Lower leg section for a training manikin, between a swivel under the calf and the ankle. Staff pose it by hand, and it should look like skin and wash clean.

Measure from the swivel's seam, down the leg's axis.
- Above: a calf 76 mm across. From it a round plug, 63.9 mm in diameter, reaches 26 mm into your part and carries it. The plug has an M5 thread in each side, 16 mm down, for a screw with a flat head 13 mm wide and 1.8 mm high.
- Below: the ankle's pin runs across the leg at 135 mm. The foot has a tongue 36 mm wide on it, which rises 31 mm above the pin, with a 1 mm friction washer on each side. Bushes of 17.9 mm diameter carry the pin's ends and a 290 N clamp; their screw heads sit 30 mm from the axis.
- The foot swings 30° up and 35° down. Its recess has a 17.6 mm radius round the pin, and edges 62° toward the toes and 67° toward the heel from the leg's line. These are the stops.

400 a year, left and right.

A hollow PVC shell with a 4 mm wall is light, looks like skin and washes clean. Rotational moulding makes it closed, from a cheap mould. The form is symmetrical from side to side, so one mould serves both legs.

The top end is closed in the mould and then bored to 64 mm. The bore also cuts the pads behind the two screw seats, so the plug bears at the end wall and again at the screws, and the leg can't rock on it. The seats are 14 mm flats sunk into the skin, to bury most of each screw head.

At the ankle the shell narrows to 64 mm across. A slot 38.6 mm wide is routed through the front and back of the shell for the tongue and its washers, with 0.6 mm of play. It ends 35 mm above the pin, 4 mm clear of the tongue, and opens into the hollow leg. So the leg is wiped with a wet cloth, never dipped or hosed, or water gets in at the ankle. The cheeks that remain end in a 17 mm radius. Their edges lean 32° each way, so at 30° up and 35° down they lie parallel to the edges of the foot's recess, still 0.6 mm short of them. They touch about 1.3° later, at their outer corners some 27 mm along the edge, which does no harm. Holes of 18 mm take the bushes, which are cemented in and carry the clamp past the thin wall.

The part in CadQuery (millimetres):

```python
"""Shin."""

import math
import cadquery as cq

SHIN_L = 135
ARM_WALL = 4

# x, y0, y1, z0, z1, fullness (2 is an ellipse)
SHIN_ROWS = (
    (-50, -42, 42, -46, 39, 2),
    (0, -38, 38, -38, 38, 2),
    (45, -35, 35, -35, 35, 2.1),
    (95, -32, 32, -33, 32, 2.4),
    (135, -32, 32, -32, 32, 2.8),
    (167, -32, 32, -32, 32, 2.8),
)
SHIN_ENDS = (30, 32)  # depth of the dome that closes each end
STEP = 12  # between sections
AROUND = 24  # points on a section
START = -2.2  # angle at which each section starts, radians

# The ankle: a tongue between two cheeks
CHEEK = 17  # radius of the cheek's end
FRONT = 32  # angle of its front edge to the limb
BACK = 32  # and of its back edge
TONGUE = 18  # half width
BARREL = 35  # from the pin to the floor of the slot
PIN_SEAT = 30  # half width under the heads of the pin
BUSH = 18  # diameter of the bushes that carry the pin and its clamp

FRICTION_T = 1
SLOT_PLAY = 0.6
SEAT_D = 14
PLUG_L = 26
SOCKET_D, SEAM, PLUG_SCREW_AT, PLUG_SEAT, PLUG_SCREW_HOLE = 64, 0.5, 16, 35.5, 5.1


def through(stations, values):
    """A fair curve (natural cubic spline) through values at stations."""
    n = len(stations)
    h = [b - a for a, b in zip(stations, stations[1:])]
    up, rhs, bend = [0.0] * n, [0.0] * n, [0.0] * n
    for i in range(1, n - 1):
        pivot = 2 * (h[i - 1] + h[i]) - h[i - 1] * up[i - 1]
        up[i] = h[i] / pivot
        rhs[i] = (6 * ((values[i + 1] - values[i]) / h[i] - (values[i] - values[i - 1]) / h[i - 1]) - h[i - 1] * rhs[i - 1]) / pivot
    for i in range(n - 2, 0, -1):
        bend[i] = rhs[i] - up[i] * bend[i + 1]

    def at(x):
        i = min(max(sum(s <= x for s in stations) - 1, 0), n - 2)
        b = (x - stations[i]) / h[i]
        a = 1 - b
        return a * values[i] + b * values[i + 1] + ((a**3 - a) * bend[i] + (b**3 - b) * bend[i + 1]) * h[i] ** 2 / 6

    return at


def surface(rows, ends):
    """The form's point at s along it and angle t round it, and the whole of s."""
    curves = [through([r[0] for r in rows], [r[k] for r in rows]) for k in range(1, 6)]
    first, last = rows[0][0] + ends[0], rows[-1][0] - ends[1]
    arcs = [(depth + (r[4] - r[3]) / 2) * math.pi / 4 for depth, r in zip(ends, (rows[0], rows[-1]))]
    length = last - first + sum(arcs)

    def point(s, t):
        x, full = first + s - arcs[0], 1
        if s < arcs[0]:
            a = s / arcs[0] * math.pi / 2
            x, full = first - ends[0] * math.cos(a), math.sin(a)
        elif s > length - arcs[1]:
            a = (length - s) / arcs[1] * math.pi / 2
            x, full = last + ends[1] * math.cos(a), math.sin(a)
        y0, y1, z0, z1, n = (curve(x) for curve in curves)
        across, up = math.cos(t), math.sin(t)
        reach = full * (abs(across) ** n + abs(up) ** n) ** (-1 / n)
        return cq.Vector(
            x,
            (y0 + y1) / 2 + reach * across * (y1 - y0) / 2,
            (z0 + z1) / 2 + reach * up * (z1 - z0) / 2,
        )

    return point, length


def under(point, s, t, wall):
    """The point that lies wall under the form's surface."""
    normal = (point(s, t + 0.01) - point(s, t - 0.01)).cross(point(s + 0.5, t) - point(s - 0.5, t)).normalized()
    return point(s, t) - normal * wall


def skin(wall=0):
    """The form lofted through its sections; with wall, the room inside it."""
    point, length = surface(SHIN_ROWS, SHIN_ENDS)
    count, tip, sections = 6 * math.ceil(length / STEP / 6), min(STEP / 2, 4), []
    turns = [2 * math.pi * (j + 0.37) / AROUND + START for j in range(AROUND)]
    for i in range(count + 1):
        s = tip + (length - 2 * tip) * i / count
        points = [under(point, s, t, wall) if wall else point(s, t) for t in turns]
        if i in (0, count):
            middle = sum(points, cq.Vector()) * (1 / len(points))
            way = (points[0] - middle).cross(points[AROUND // 4] - middle).normalized()
            points = [p - way * (p - middle).dot(way) for p in points]
        edge = cq.Edge.makeSpline(points, periodic=True, parameters=list(range(AROUND + 1)))
        sections.append(cq.Wire.assembleEdges([edge]))
    return cq.Workplane(obj=cq.Solid.makeLoft(sections))


def polar(radius, angle, centre=(0, 0)):
    return (centre[0] + radius * math.cos(math.radians(angle)), centre[1] + radius * math.sin(math.radians(angle)))


def rod(d, start, way, length):
    """A cylinder from start along way."""
    start, way = cq.Vector(*start), cq.Vector(*way)
    return cq.Solid.makeCylinder(d / 2, length, start, way).rotate(start, start + way, 37)


def side_seats(x, half, wall):
    """The shallow round seats of the screws' heads, as the mould forms them."""
    seat = cq.Workplane(obj=rod(SEAT_D + 2 * wall, (x, half - wall, 0), (0, 1, 0), 30))
    if wall:
        seat = seat.faces("<Y").edges().fillet(wall)
    return seat.mirror("XZ", union=True)


def cheeks(x, wall):
    """What is left of a limb that ends in cheeks at x."""
    radius, reach = CHEEK - wall, 600
    start, end = 180 - FRONT, 180 + BACK
    a, b = polar(radius, start - 90, (x, 0)), polar(radius, end + 90, (x, 0))
    return (
        cq.Workplane("XZ")
        .moveTo(*b)
        .threePointArc(polar(-radius, (start + end) / 2, (x, 0)), a)
        .lineTo(*polar(reach, start, a))
        .lineTo(*polar(reach, (start + end) / 2, (x, 0)))
        .lineTo(*polar(reach, end, b))
        .close()
        .extrude(100, both=True)
    )


def shin_body(wall=0):
    beyond = cq.Workplane("XY").box(400, 400, 400).translate((SEAM + wall - 200, 0, 0))
    return (
        skin(wall)
        .intersect(cheeks(SHIN_L, wall))
        .cut(beyond)
        .cut(side_seats(PLUG_SCREW_AT, PLUG_SEAT, wall))
    )


# The slot between the two cheeks
slot_width = 2 * (TONGUE + FRICTION_T) + SLOT_PLAY
slot = cq.Workplane("YZ", origin=(SHIN_L - BARREL, 0, 0)).rect(slot_width, 300).extrude(150)

# Bored through the end wall and the pads behind the screws' seats, so that the plug bears on both
plug_socket = rod(SOCKET_D, (0, 0, 0), (1, 0, 0), PLUG_L + 1)

shin = shin_body().cut(slot).cut(cq.Workplane(obj=plug_socket)).cut(shin_body(ARM_WALL))

# Pairs of holes in line, from both sides
for side in (1, -1):
    for x, half, d, depth in (
        (SHIN_L, PIN_SEAT + 6, BUSH, 19),
        (PLUG_SCREW_AT, PLUG_SEAT, PLUG_SCREW_HOLE, 10),
    ):
        shin = shin.cut(cq.Workplane(obj=rod(d, (x, side * half, 0), (0, -side, 0), depth)))

result = shin
```
